The upper neck tube of a camera robot wears a white skin made of several lengths. This length covers the slimmest stretch.

- Tube: 50 mm outside diameter, straight, with M2.5 threads in its underside 35 mm from each joint.
- The joints with the neighbouring covers are 250 mm apart.
- Section at the joint nearer the head: 62 mm wide, 66 mm high. At the other: 70 mm wide, 68 mm high and slightly squarer. The skin must pass smoothly from one to the other.
- It has to slide on over the tube's end, as the tube is closed by other parts later.
- With the neck folded, a cover below comes within 38 mm of the tube's axis, at the joint nearer the head.
- No load except handling. Air from -5 to 10 °C.
- Yearly need: four.

Because it slides on from the end, the sleeve can be one closed tube with no seam along it. That makes it stiff with a wall of only 2.4 mm. Four a year in a shape that changes along its length means printing, here in PETG, followed by white paint.

The skin blends between the two given ovals and stops 0.15 mm short of each joint, so painted edges do not rub. With the neck folded it leaves 5 mm to the cover below.

The tube is much smaller than the skin, so two ribs, 14 mm wide, fill the space above and below it over the full length. They are bored 50.6 mm with the centre 0.3 mm high: the lower rib rests on the tube and the upper one stays free. Two M2.5 screws go in from below through 6 mm holes, and their heads bear on 3.5 mm of rib.

It is printed standing, so the ribs and walls rise straight from the bed without support.

CAD program (CadQuery, mm):

```python
"""Slim sleeve. The tube's axis is y, and z is up with the neck folded.
The joint nearer the head is at y = 55, the other at y = 305."""

import math
from itertools import pairwise
import cadquery as cq


def polar(r, degrees):
    return r * math.cos(math.radians(degrees)), r * math.sin(math.radians(degrees))


CLEARANCE = {2.5: 2.9}  # ISO 273 medium
TUBE_D = 50
WALL, SEAM = 2.4, 0.3  # printed covers; their lengths suit the printer
UPPER_ROWS = [(-40, 45, 45), (-14, 45, 45), (12, 35, 36), (55, 31, 33), (305, 35, 34), (430, 50, 35), (553, 63, 36), (745, 66, 37)]
UPPER_SEAMS = (55, 305, 553)
UPPER_SLEEVE_SCREWS = [30, *(y for a, b in pairwise(UPPER_SEAMS) for y in (a + 35, b - 35))]
SLEEVE_SEAT = TUBE_D / 2 + 3.5


def row_at(rows, s):
    """The sizes at s on a smooth curve through rows, which never overshoots them."""
    rates = [[(v - u) / (b[0] - a[0]) for u, v in zip(a, b)] for a, b in pairwise(rows)]
    slopes = [rates[0], *([2 * p * q / (p + q) if p * q > 0 else 0 for p, q in zip(a, b)] for a, b in pairwise(rates)), rates[-1]]
    k = max(j for j in range(len(rows) - 1) if j == 0 or s >= rows[j][0])
    h = rows[k + 1][0] - rows[k][0]
    t = (s - rows[k][0]) / h
    return [(1 + 2 * t) * (1 - t) ** 2 * a + t * (1 - t) ** 2 * h * p + t * t * (3 - 2 * t) * b + t * t * (t - 1) * h * q for a, b, p, q in zip(rows[k], rows[k + 1], slopes[k], slopes[k + 1])]


def oval(degrees, fullness):
    """A point of the unit oval: fullness 2 is a circle, 6 nearly a square."""
    c, s = polar(1, degrees)
    return polar((abs(c) ** fullness + abs(s) ** fullness) ** (-1 / fullness), degrees)


def lofted(rings, wall):
    """A smooth solid through rings of points, each square to y; with wall, the room inside it."""
    wires = []
    for k, points in enumerate(rings):
        before, after, moved = rings[max(k - 1, 0)], rings[min(k + 1, len(rings) - 1)], []
        for i, p in enumerate(points):
            along = points[(i + 1) % len(points)] - points[i - 1]
            inward, step = cq.Vector(-along.z, 0, along.x).normalized(), after[i] - before[i]
            moved.append(p + inward * (wall * math.hypot(1, step.dot(inward) / step.y)))
        curve = cq.Edge.makeSpline(moved, periodic=True, parameters=list(range(len(moved) + 1)))
        wires.append(cq.Wire.assembleEdges([curve]))
    return cq.Workplane(obj=cq.Solid.makeLoft(wires))


def link_body(rows, y0, y1, wall=0.0):
    """A neck link's skin from y0 to y1, about its tube; with wall, the room inside, open at both ends."""
    y0, y1, rings = y0 - bool(wall), y1 + bool(wall), []
    for k in range(8):
        y, half_w, half_h = row_at(rows, y0 + (y1 - y0) * k / 7)
        fullness = row_at([(-40, 2), (55, 2.6), (305, 3), (553, 4.5), (745, 4.5)], y)[1]
        rings.append([cq.Vector(half_w * u, y, half_h * v) for u, v in (oval(7.5 + 15 * step, fullness) for step in range(24))])
    return lofted(rings, wall)


def sleeve(rows, y0, y1, stations):
    """A closed length of cover that rides on the tube by two ribs."""
    length = y1 - y0 + 10
    ribs = (
        cq.Workplane("XY")
        .box(14, length, 140)
        .translate((0, (y0 + y1) / 2, 0))
        .cut(cq.Workplane("XZ", origin=(0, y1 + 5, 0.3)).circle((TUBE_D + 0.6) / 2).extrude(length))
    )
    room = link_body(rows, y0, y1, WALL).cut(ribs)

    seats = cq.Workplane("XY", origin=(0, 0, -SLEEVE_SEAT)).pushPoints([(0, y) for y in stations if y0 < y < y1])
    screws = seats.circle(CLEARANCE[2.5] / 2).extrude(SLEEVE_SEAT - TUBE_D / 2 + 1, combine=False)
    heads = seats.circle(6 / 2).extrude(-30, combine=False)

    return link_body(rows, y0 + SEAM / 2, y1 - SEAM / 2).cut(room).cut(screws).cut(heads)


result = sleeve(UPPER_ROWS, *UPPER_SEAMS[:2], UPPER_SLEEVE_SCREWS)
```
